A fitted vacuum tank of about 12.5 kg is bolted to the frame of a slab lifter by two equal lugs, 200 a year. Take the M10 bolt's axis as datum: it runs front to back through a 30 mm high crossmember. The tank is a 120 mm square steel tube with 12 mm corner radii. It stands in front of and above the crossmember, with its underside 41 mm above the bolt and its flat back up to 10 mm ahead of the crossmember's face. The tank's weight acts about 66 mm in front of that face. Bolts are tightened from the front, below the tank.

The tank's back and the crossmember's front are parallel and close together, so a flat strip between them does the job without a bend. It is laser-cut from 6 mm mild steel, like the tank it is welded to.

It is 40 mm wide and reaches 90 mm above the bolt. That puts 49 mm of it on the tank's back, of which 37 mm lies above the corner radius and can be welded along both sides.

Both lugs share 123 N x 66 mm = 8 N m. Half of that on a 40 x 6 mm section is about 17 MPa, which leaves room for knocks. The bolt hole is 11 mm, so two lugs welded slightly apart still find their bolts. Below it the strip ends after 18 mm with corners of 12 mm radius, since it hangs where hands pass.

The model, in CadQuery:

```python
"""Tank lug."""

import cadquery as cq

CLEAR_M10 = 11
TANK_LUG_W = 40
TANK_LUG_T = 6
TANK_LUG_UP = 90
TANK_LUG_DOWN = 18

result = (
    cq.Workplane("XY", origin=(0, -TANK_LUG_DOWN, 0))
    .box(TANK_LUG_W, TANK_LUG_DOWN + TANK_LUG_UP, TANK_LUG_T, centered=(True, False, False))
    .edges("|Z and <Y")
    .fillet(12)
    .cut(cq.Workplane("XY").circle(CLEAR_M10 / 2).extrude(TANK_LUG_T))
)
```
